- Liquid can leak through the housing of a benchtop centrifuge. This part keeps it off the mains circuit board and the mains inlet.
- Datum: centre of the board's top face; x right, y rear, in mm.
- Board: 146 × 104. Inlet body: x 85 to 133, from y 4 rearward, up to 28 high.
- Four posts with M3 threads at (±67.5, ±46.5), tops 45 high.
- Room: motor at y −59; side walls at x −80 and 150; rear wall at y 55.8 at height 45, leaning forward 11°; steel ring 67 above the board.
- Parts below carry about 325 V. Spills are water, buffer or some ethanol.
- Load: its own weight.
- 4,000 a year.

A roof over live parts should insulate and not feed a fire, so this is 1 mm polycarbonate of grade V0. A steel-rule die cuts the blank and its four 3.4 mm holes in one stroke; the two long edges are then bent up hot.

These rims make the sheet a gutter. Liquid can't run over the long edges and leaves at the open ends, 5.5 mm beyond the board on the left and 8 mm beyond the inlet on the right.

The four screw holes pierce the gutter's floor right above the board, and a bare screw head doesn't seal. Liquid left standing on the level sheet would seep through them and down the posts to the live circuits. So each screw has a silicone washer under its head, 3 mm bore, 7 mm across and 1 mm thick, and is tightened until the washer just bulges. The washer ends 2 mm short of the rim's bend. Through washer and sheet, an M3 × 6 screw still reaches 4 mm into its post.

The rims also stiffen it, which matters because the right end hangs 73 mm past its posts. Standing 6 mm high overall, they raise the section's second moment from 104 × 1³ / 12 = 8.7 mm⁴ to about 110.

Over the rims it is 108 mm wide. That leaves 5 mm to the motor, but only about 0.6 mm to the leaning rear wall at the rim's top.

The model, in build123d:

```python
"""Splash guard. z = 0 is the sheet's underside, on the post tops, 45 above the brief's datum; x and y are the brief's."""

from collections import namedtuple
from build123d import *

SIDES = (1, -1)
Fold = namedtuple("Fold", "at turn angle radius", defaults=[1])  # where a bend starts, the way its flange runs (0 is +y), how far it rises, and its inner radius in thicknesses
MAIN_POSTS = [(x, y) for x in (-67.5, 67.5) for y in (-46.5, 46.5)]
SPLASH_AT, SPLASH = (31, 0), (219, 104)  # roofs the board and the inlet, and sheds beyond them at its ends
SPLASH_T = 1
SPLASH_RIM = 4
SPLASH_HOLE = 3.4  # sealed by a silicone washer under the screw's head


def bend_height(fold, t):
    return (1 + fold.radius) * t if fold.angle > 0 else -fold.radius * t


def flange_place(fold, t):
    """The frame of a flange once bent: x along the bend, y away from it."""
    axis = bend_height(fold, t)
    return Pos(*fold.at) * Rot(0, 0, fold.turn) * Pos(0, 0, axis) * Rot(fold.angle, 0, 0) * Pos(0, 0, -axis)


def flange_root(face):
    """From where to where a flange stands on its bend."""
    xs = [v.X for v in face.vertices() if abs(v.Y) < 1e-6]
    return min(xs), max(xs)


def splash_guard_blank():
    """A gutter: its rims stiffen it and keep spills off the board's long edges."""
    with BuildSketch() as roof:
        with Locations(SPLASH_AT):
            Rectangle(*SPLASH)
        with Locations(*MAIN_POSTS):
            Circle(SPLASH_HOLE / 2, mode=Mode.SUBTRACT)
    with BuildSketch() as rim:
        Rectangle(SPLASH[0], SPLASH_RIM, align=(Align.CENTER, Align.MIN))
    return roof.sketch, [(Fold((SPLASH_AT[0], side * SPLASH[1] / 2), 90 - 90 * side, 90), rim.sketch) for side in SIDES]


blank = splash_guard_blank()
t = SPLASH_T

flat, flanges = blank
with BuildPart() as sheet:
    extrude(flat, t, dir=(0, 0, 1))
    for fold, face in flanges:
        (start, end), frame, place = flange_root(face), Pos(*fold.at) * Rot(0, 0, fold.turn), flange_place(fold, t)
        with BuildSketch(Plane(frame * Pos(start, 0) * Rot(90, 0, 0))):
            Rectangle(end - start, t, align=Align.MIN)
        revolve(axis=Axis((0, 0, bend_height(fold, t)), (fold.angle, 0, 0)).located(frame), revolution_arc=abs(fold.angle))
        extrude(place * face, t, dir=Plane(place).z_dir)

result = sheet.part
```
